Between the flat rear plate of an air motor (32 mm across) and the cap behind it we need a seal that keeps supply air, 6.3 bar, apart from exhaust, about 2.2 bar. Both are oily. The room between the faces is 0.46 mm when clamped; the clamp gives 1.7 kN, of which air takes back 0.5.

Centre everything on the cap's hub, 18.6 mm across. Angles are clockwise, seen from the cap's side. The supply passes in an arc at radius 12.7, 3 mm wide, from 22 to 60 degrees. The exhaust passes near the plate's rim from 240 to 330 degrees. A 4 mm pin stands at radius 12.8 and 120 degrees. The room inside the hub's circle holds a bearing, and must be vented to the exhaust. The housing round it has an M37x1 thread, 35.9 mm inside its crests, which the gasket must pass on its way in. It must stay on the cap when the motor is pulled out. 400 a year.

Two flat faces that a clamp presses together, with no other stop between them, call for a flat gasket. I cut it from 0.5 mm card of the oil-proof fibre jointing kind, which the clamp squeezes by 0.04 mm. Even spread over the whole ring of 542 mm², the remaining 1.2 kN presses with 2.2 MPa, over three times the air's 0.63.

The bore is 18.6 mm, snug on the hub, and a 4.1 mm hole goes over the pin. So the gasket can't turn and cover a port. It does go on wrong side up, though, and then covers the supply: lay it on dry first, and see that the cap's supply arc lies open. Nor does a snug bore surely keep oily card from leaving with the plate when the motor is pulled out. So the gasket is stuck to the cap's face, wiped free of oil, with a thin coat of oil-proof gasket cement, which sets before the motor goes in. The coat stops short of the openings, and the plate's side is kept free of it. A worn gasket has to be scraped off the cap. The outside is 35.4 mm, clear of the housing.

The supply opening copies the arc it serves and keeps 1.9 mm of card towards the hub. The exhaust opening is 4.4 mm wide at radius 14, which leaves a 1.5 mm rim outside to hold the piece together. A slot 5 mm wide at 285 degrees joins the bore to the exhaust opening and vents the bearing's room.

The model, in build123d:

```python
"""Gasket. A ring that sits snug on the rear cap's hub, and that the cap's dowel keeps from turning."""

from math import cos, radians, sin
from build123d import *

CAP_DOWEL_D = 4
CAP_DOWEL_R, CAP_DOWEL_ANGLE = 12.8, 120
GASKET_D = 35.4
GASKET_T = 0.5  # the upper face is cemented to the cap, the lower one stays free of cement
HUB_D = 18.6
INLET = (12.7, 3, 22, 60)
GASKET_OUTLET = (14, 4.4, 240, 330)
VENT_W, VENT_ANGLE = 5, 285  # from the rear bearing's room to the exhaust


def polar(radius, angle):
    """A place by radius and angle, clockwise as seen from +Z, which is the cap's side."""
    return radius * cos(radians(angle)), -radius * sin(radians(angle))


def kidney(passage, z, centre=(0, 0)):
    radius, width, start, end = passage
    with BuildSketch(Plane.XY.offset(z)) as slot:
        SlotArc(Edge.make_three_point_arc(*(Vector(polar(radius, a)) + Vector(centre) for a in (start, (start + end) / 2, end))), width)
    return slot.sketch


CAP_DOWEL_AT = polar(CAP_DOWEL_R, CAP_DOWEL_ANGLE)
CAP_DOWEL_HOLE_D = CAP_DOWEL_D + 0.1

with BuildPart() as gasket:
    with BuildSketch():
        Circle(GASKET_D / 2)
        Circle(HUB_D / 2, mode=Mode.SUBTRACT)
        with Locations(CAP_DOWEL_AT):
            Circle(CAP_DOWEL_HOLE_D / 2, mode=Mode.SUBTRACT)
        with Locations(polar(GASKET_OUTLET[0] / 2, VENT_ANGLE)):
            Rectangle(GASKET_OUTLET[0], VENT_W, rotation=-VENT_ANGLE, mode=Mode.SUBTRACT)
        for passage in (INLET, GASKET_OUTLET):
            add(kidney(passage, 0), mode=Mode.SUBTRACT)
    extrude(amount=GASKET_T)

result = gasket.part
```
